A duplex SC adapter is pushed from the front through a 26.04 x 9.69 mm opening in a plate 1.16 mm thick, and this inner half must pass through it, stop on the plate and take a 40 N cord pull. From its joint face with the outer half, four 2.0 mm pegs with narrower tips enter 1.1 mm deep at 5.8 x 28.4 mm, two latch inserts sit with bases of 7.6 x 11.3 x 1.3 mm and fingers 9 mm high that spread to 10.2 mm, and the mouths end at 13.7 mm, with 7.5 x 9.1 mm ports 12.7 mm apart and 2.1 mm key slots 7.8 mm deep. A retaining clip of 0.2 mm strip, 10 mm wide, wraps one long side and both ends from 2.54 mm off the joint face, and a tongue in each leg springs out behind the plate; its legs are 25.2 mm apart inside, and their tips turn in by 70 degrees from 4.1 mm off the centre plane. Two 2.2 mm tapping screws, 30.7 mm apart, may also hold the flange to the plate. Yearly need: 48,000.

The opening sets the body: 9.3 mm plus the clip's 0.2 mm back passes 9.69 mm, and 25.8 mm passes 26.04 mm. A flange 34.7 mm long and 1.5 mm thick stops it on the plate.

It is injection moulded in PBT-GF30, for stiff walls of about 0.8 mm and a weld to the other half. The four peg holes are 1.6 mm, so the 2.0 mm pegs melt their way in. They run through the whole flange, which leaves room for melt beyond the tips.

The clip sits in a recess at each end, 0.2 to 0.3 mm deep and 10.08 mm long, that starts 2.5 mm from the joint face. Its shoulders pass the cord pull to the clip's edges. Bevels of 1.4 mm spread the legs as the clip is pushed on from the side, and slanted pockets take its hooks. These recesses lie across the draw, so each needs a side core. The rest draws along the ports.

The model, in CadQuery:

```python
"""Rear housing."""

from math import radians, tan
import cadquery as cq

sheet = 1.0
draft = 0.5
flange_w, flange_l, flange_t, flange_r, screw_pitch, screw_d = 9.5, 34.7, 1.5, 1.5, 30.7, 2.3
body_w = 9.3
body_l = 25.8
body_h = 13.7
body_r = 0.3
land_h = flange_t + sheet  # the rear half has no step, so that it passes the opening with the clip's back; its recesses begin one bare sheet behind the flange, 0.16 mm short of the coated plate's back
port_pitch, port_w, port_l, mouth_h, lead_in = 12.7, 7.5, 9.1, 4.2, (0.25, 0.5)
key_w, key_depth = 2.1, 7.8
room_w, room_l, room_r = 5.6, 10.8, 0.5  # room for the latch fingers, between four lands that guide the plug
divider_slot = (5.4, 1.4, 3.2)  # cores out the divider between the mouths
seat_w = 7.7
seat_l = 11.4
base_t = 1.3
base_lift = 0.03
peg_d = 1.6
peg_grid = (5.8, 28.4)
clip_r = 0.8
clip_w = 10
clip_span = 25.2
clip_play = 0.04
clip_hook_x = 4.1
clip_hook_angle = 70
clip_lead = 1.4
ports = [(0, -port_pitch / 2), (0, port_pitch / 2)]


def rounded(width, length, radius):
    """A rectangle with rounded corners."""
    return cq.Sketch().rect(width, length).vertices().fillet(radius)


def latch_rooms():
    """The hollows behind the two mouths: the plug's way, room for the fingers, and a seat for the insert's base."""
    room_h = body_h - mouth_h
    spread = room_h * tan(radians(draft))  # the rooms are widest at the flange
    way = cq.Workplane("XY").rect(port_w + 2 * spread, port_l + 2 * spread).extrude(room_h, taper=draft)
    fingers = (
        cq.Workplane("XY")
        .placeSketch(rounded(room_w + 2 * spread, room_l + 2 * spread, room_r + spread))
        .extrude(room_h, taper=draft)
    )
    seat = cq.Workplane("XY").placeSketch(rounded(seat_w, seat_l, room_r)).extrude(base_t + base_lift)
    room = way.union(fingers).union(seat)
    return room.translate((*ports[0], 0)).union(room.translate((*ports[1], 0)))


def housing(*steps):
    """What both halves of the adapter share. A step is the width and height of a wider foot of the body."""
    half = (
        cq.Workplane("XY")
        .placeSketch(rounded(flange_w, flange_l, flange_r))
        .extrude(flange_t)
    )
    screws = cq.Workplane("XY").rarray(1, screw_pitch, 1, 2).circle(screw_d / 2).extrude(flange_t)
    half = half.cut(screws)
    for width, height in (*steps, (body_w, body_h)):
        body = (
            cq.Workplane("XY", origin=(0, 0, flange_t))
            .placeSketch(rounded(width, body_l, body_r))
            .extrude(height - flange_t, taper=draft)
        )
        half = half.union(body)
    half = half.cut(latch_rooms())

    # mouths, with lead-ins and key slots
    lead_w, lead_h = lead_in
    key_top = key_w / 2 + key_depth * tan(radians(draft))
    for x, y in ports:
        mouth = cq.Workplane("XY", origin=(x, y, body_h - mouth_h)).rect(port_w, port_l).extrude(mouth_h)
        lead = (
            cq.Workplane("XY", origin=(x, y, body_h - lead_h))
            .rect(port_w, port_l)
            .workplane(offset=lead_h)
            .rect(port_w + 2 * lead_w, port_l + 2 * lead_w)
            .loft(ruled=True)
        )
        key = (
            cq.Workplane("YZ", origin=(port_w / 2, y, body_h))
            .polyline([(-key_w / 2, -key_depth), (key_w / 2, -key_depth), (key_top, 0), (-key_top, 0)])
            .close()
            .extrude(body_w - port_w, both=True)
        )
        half = half.cut(mouth).cut(lead).cut(key)

    divider = cq.Workplane("XY", origin=(0, 0, body_h - divider_slot[2])).box(
        *divider_slot, centered=(True, True, False)
    )
    return half.cut(divider)


end, bevel = clip_span / 2, (body_w / 2 - clip_hook_x) * tan(radians(clip_hook_angle))

# for the pegs; the melt gathers round their tips
pegs = cq.Workplane("XY").rarray(*peg_grid, 2, 2).circle(peg_d / 2).extrude(flange_t)

# for the clip: a lead-in, then its leg and its hook
recess = (
    cq.Workplane("XY", origin=(0, 0, land_h))
    .polyline([
        (-body_w / 2, 0), (-body_w / 2, end - clip_lead), (clip_lead - body_w / 2, end), (clip_hook_x, end),
        (body_w / 2, end - bevel), (body_w, end - bevel), (body_w, body_l), (-body_w, body_l), (-body_w, 0),
    ])
    .close()
    .extrude(clip_w + 2 * clip_play)
    .edges("|Z")
    .edges(">>Y[-2]")
    .fillet(clip_r)
)

result = housing().cut(pegs).cut(recess).cut(recess.mirror("XZ"))
```
